- Stiffens the place where two fork tines enter the bar of a sack gripper's jaw.
- The bar is stainless box tube, 30 wide, 50 high, with 3 mm walls and corners of radius 4. The plate goes on its underside.
- Two round stainless tines, 15 mm h9, come up through plate and bar and are welded into the bar's top wall. Their axes are 110 mm apart and 3 mm outward of the bar's middle line.
- Each tine brings a bending moment of up to 33.5 N m, a million times a year. It must not rock on its weld.
- The next pair of tines starts 110 mm further along the bar.
- 48 a year.

The tube's 3 mm wall alone is a short seat for a 15 mm tine. A 6 mm plate under it makes the seat 9 mm long. The moment then works between this seat and the top wall, about 50 mm apart: 670 N, or 5 MPa on the seat.

To stop any rocking, the tines are a press fit. The holes are 14.92 mm, reamed through plate and bar together once the plate is welded on, because two parts reamed apart would not line up. Until then two pins in the drilled holes hold the plate in place. A chamfer at the lower mouth starts the tine.

The plate is as wide as the bar, 30 mm, which leaves 4.5 mm beside the offset holes. At 140 mm long it has 7.5 mm beyond each hole and stays well clear of the next pair. It is laser-cut from 304, to weld to the bar.

The part in OpenSCAD (millimetres):

```openscad
// Tine plate.

$fn = 96;

LEAD_IN = 0.5;
BAR_W = 30;
BAR_X = 87;
TINE_D = 15;
TINE_PITCH = 110;
TINE_X = 90;
TINE_PRESS = 0.08;
TINE_HOLE = TINE_D - TINE_PRESS;  // reamed in line, once the plate is welded to the bar
TINE_PLATE_L = 140;
TINE_PLATE_T = 6;
CORNER_R = 3;
eps = 0.01;

// Chamfers the mouth of a bore that opens downwards at z = 0.
module lead_in(d) {
    translate([0, 0, -eps])
        cylinder(h = LEAD_IN + 2 * eps, r1 = d / 2 + LEAD_IN + eps, r2 = d / 2 - eps);
}

TINE_PLATE_HOLES = [for (s = [-1, 1]) [TINE_X - BAR_X, s * TINE_PITCH / 2]];

module tine_plate_blank() {
    offset(r = CORNER_R)
        square([BAR_W - 2 * CORNER_R, TINE_PLATE_L - 2 * CORNER_R], center = true);
}

module plate() {
    difference() {
        linear_extrude(height = TINE_PLATE_T)
            tine_plate_blank();
        for (p = TINE_PLATE_HOLES)
            translate([p[0], p[1], 0]) {
                translate([0, 0, -eps])
                    cylinder(h = TINE_PLATE_T + 2 * eps, d = TINE_HOLE);
                lead_in(TINE_HOLE);
            }
    }
}

plate();
```
